Four of these per machine, 1,200 a year, hold the track frames of a slope mower out from its chassis.

Take the outer face of the chassis flange as y = 0 and the top of the track beam as z = 0.

- The flange is 136 mm long and 116 high, centred at z = 25. Four M8 bolt ends stand 4 mm out of it, on a 110 × 92 pattern.
- The track beam runs lengthwise below, from y = 65.5 to 90.5. The part stands on it.
- A mud cap closes the outer end from above. Two M6 screws hold it at y = 80, 56 mm apart along the machine.
- The track's upper run passes overhead; stay below z = 70.

Loads with shocks, taken one at a time: 2,800 N upward at the beam, or 2,000 N sideways at the ground, 136 mm below z = 0. Mud and water get everywhere.

A short, stiff arm between a flange and a beam can be a plain piece of hollow section: 80 × 50 × 4 in S235, sawn to 90.5 mm, so it ends flush with the beam's outer face. It is welded at both places.

The upward load makes 2,800 × 78 mm = 218 N m at the flange. The side load acts 161 mm below the tube's middle and makes 322 N m. With a section modulus of 14.9 cm³, rounded corners counted, the larger gives 22 MPa.

The 80 mm side lies along the machine. It gives a long weld on the narrow beam and room for cap screws 56 mm apart, yet leaves 11 mm beside the flange's bolt ends.

Two 8.7 mm holes in the top wall take M6 clinch nuts, because a 4 mm wall is short for threads that mud will work on. They sit 10.5 mm from the open end, where a nut can be put in from inside.

The model, in CadQuery:

```python
"""Outrigger.

Here z runs outward along the tube, y is up and x lies along the machine. The origin is the tube's middle,
which is y = 45.25, z = 25 in the brief. TRACK_Y, CAP_SCREW_Y and INNER_Y count from the machine's middle,
342 mm inward of the flange's outer face.
"""

import cadquery as cq

SIDES = (-1, 1)
CLINCH = {5: (6.4, 8.7, 2), 6: (8.7, 11, 4), 8: (10.5, 12.7, 5.5)}  # clinch nuts: hole, outside, height
CLINCH_HOLE = CLINCH[6][0]
TRACK_Y = 420
BEAM = (25, 80, 2)
OUTRIGGER = (80, 50, 4)
FLANGE = (136, 116, 8)
CAP_SCREWS = 56
CAP_SCREW_Y = 422
INNER_Y = 330
PLATE_T = 4
OUTER_Y = INNER_Y + PLATE_T
OUTRIGGER_L = TRACK_Y + BEAM[0] / 2 - OUTER_Y - FLANGE[2]


def box_section(w, h, wall, length):
    """Hollow section, outside corners of 1.5 walls."""
    outer = cq.Workplane("XY").box(w, h, length).edges("|Z").fillet(1.5 * wall)
    inner = cq.Workplane("XY").box(w - 2 * wall, h - 2 * wall, length).edges("|Z").fillet(0.5 * wall)
    return outer.cut(inner)


CAP_HOLES = [(s * CAP_SCREWS / 2, CAP_SCREW_Y - OUTER_Y - FLANGE[2] - OUTRIGGER_L / 2) for s in SIDES]


def make_outrigger():
    tube = box_section(*OUTRIGGER, OUTRIGGER_L)
    cap_holes = (
        cq.Workplane("XZ", origin=(0, OUTRIGGER[1] / 2, 0))
        .pushPoints(CAP_HOLES)
        .circle(CLINCH_HOLE / 2)
        .extrude(OUTRIGGER[2] + 1)
    )
    return tube.cut(cap_holes)


result = make_outrigger()
```
